Each driven wheel of a garden robot is plastic, and plastic creeps under a tightened nut. The wheel therefore needs a core that carries the clamp force and the torque.

Datum: the shaft's shoulder, z outward.

- Shaft: shoulder 12 mm across; beyond it a 10 mm seat with two flats 8 mm apart, ending at z = 15.5, then an M8 thread.
- Nut and 16 mm washer: bear on this part at z = 16 with 5 kN.
- Wheel: glass-filled polypropylene, with a boss 26.4 mm across round this part. Pressure on the plastic 10 MPa at most, with at least 2 mm of plastic all round.
- Torque: 4.5 N m with the wheel blocked, either way. The wheel must not slip off sideways.
- Wet grass and fertiliser.
- 40,000 needed a year.

Clamping metal to metal keeps the nut tight, so the hub is 16 mm long and outlasts the 15.5 mm seat by half a millimetre. About 42 mm² rests on the shoulder: 5,000 / 42 = 119 MPa.

The bore copies the shaft's flats with 0.05 mm play; 4.5 N m presses them with about 50 MPa. Outside, a hexagon 19 mm across and 12 mm long turns the wheel at about 8 MPa on the plastic. Its rounded corners leave 2.4 mm of boss. The ends are round, 16 mm across and 2 mm long, so the plastic moulded over the hexagon's shoulders locks the wheel sideways.

Every side runs along the axis, and the shoulders lie square to it. A press can form the flats, hexagon and steps in one stroke, which suits 40,000 a year better than turning, milling and broaching. Sintered stainless steel needs no plating.

The part in CadQuery (millimetres):

```python
"""Wheel hub. The wheel is moulded round it. The nut clamps it, steel on steel, against the shaft's shoulder.
Here the shoulder lies at z = -3, so the brief's heights are 3 mm more than the program's."""

import math
import cadquery as cq

WEB_Z = 13
HUB_END = -3
SHAFT_SEAT = 10
SHAFT_FLATS = 8
WHEEL_HUB = 16
HUB_HEX = 19
HUB_LIP = 2


def hub_blank():
    """The wheel's hub without its bore."""
    hexagon = (
        cq.Workplane("XY", origin=(0, 0, HUB_END + HUB_LIP))
        .polygon(6, 2 * HUB_HEX / math.sqrt(3))
        .extrude(WEB_Z - HUB_END - 2 * HUB_LIP)
        .edges("|Z")
        .fillet(1)
    )
    return (
        cq.Workplane("XY", origin=(0, 0, HUB_END))
        .circle(WHEEL_HUB / 2)
        .extrude(WEB_Z - HUB_END)
        .union(hexagon)
    )


def shaft_seat(play):
    """The section of the shaft's 10 mm seat with two flats."""
    return (
        cq.Sketch()
        .circle((SHAFT_SEAT + play) / 2)
        .rect(SHAFT_FLATS + play, 2 * SHAFT_SEAT, mode="i")
    )


bore = (
    cq.Workplane("XY", origin=(0, 0, HUB_END))
    .placeSketch(shaft_seat(0.05))
    .extrude(WEB_Z - HUB_END)
)

result = hub_blank().cut(bore)
```
